- Carries torque from a toy's gearbox to its outer shell. All stations in mm, from the floor of the shell's socket.
- Shell socket: 0 to 3; round hole for 3 mm with a flat that leaves 2.5 mm. The shell is pushed on by hand force.
- Plain bearing: bore 3.08, stations 3.2 to 5.1.
- Gear: stations 5.7 to 8.1; its springs grip a hexagon 2.2 across flats and must be able to click round it. The gear goes on from the far end and may not slide towards the shell.
- Second plain bearing: bore 1.88, stations 8.4 to 11.6, closed at the end.
- Torque: 8.4 mN m at stall, about 25 when the gear slips. 360 rpm.
- Greased; no rust over the toy's life.
- 200,000 a year.

The stresses are small: 25 mN m on the hexagon's 2.2 mm core gives 16 x 25 / (π x 2.2³) = 12 MPa. Soft C10C steel is enough, so cost decides the process. Cold heading forms the round, the hexagon and the pilot from wire with almost no waste, and 200,000 a year pays for the dies. Only the flat is milled. Nickel plating keeps rust off.

The steps shrink one way: 3 mm round, then the hexagon, then a 1.8 mm pilot. The gear therefore slides on from the thin end and stops on the shoulder at 5.7.

The flat is 3.2 mm long, 0.2 more than the socket, so the shell can seat fully. Overall length is 11.2 mm, which leaves 0.4 mm to the end of the far bearing, and the shaft can't jam between the two floors. Both ends are chamfered.

The part in CadQuery (millimetres):

```python
"""Output shaft."""

import math

import cadquery as cq

lead_in, fine_lead_in = 0.3, 0.15
thrust_play = 0.2
socket_top = -16.2
socket_depth = 3
wheel_z = (-7.4, -9.2, -11.1)
wheel_w = (1.5, 1.5, 2.4)
shaft_d, shaft_flat, shaft_len, shaft_hex, stub_d = 3, 2.5, 11.2, 2.2, 1.8
shaft_end = socket_top - socket_depth
shaft_shoulder = wheel_z[2] - wheel_w[2]


def section(*corners):
    """A half section through corners (r, z)."""
    return cq.Workplane("XZ").polyline(corners).close()


shoulder = shaft_shoulder - shaft_end
seat_end = shoulder + wheel_w[2]
envelope = section(
    (0, 0), (shaft_d / 2 - lead_in, 0), (shaft_d / 2, lead_in), (shaft_d / 2, seat_end - lead_in), (stub_d / 2, seat_end + lead_in),
    (stub_d / 2, shaft_len - fine_lead_in), (stub_d / 2 - fine_lead_in, shaft_len), (0, shaft_len),
).revolve(360, (0, 0), (0, 1))
flat = (
    cq.Workplane("XY")
    .box(shaft_d, shaft_d, socket_depth + thrust_play, centered=(True, False, False))
    .translate((0, shaft_flat - shaft_d / 2, 0))
)
shaft = (
    cq.Workplane("XY")
    .polygon(6, shaft_hex / math.cos(math.pi / 6))
    .extrude(shaft_len)
    .union(cq.Workplane("XY").circle(shaft_d / 2).extrude(shoulder))
    .intersect(envelope)
    .cut(flat)
)

result = shaft
```
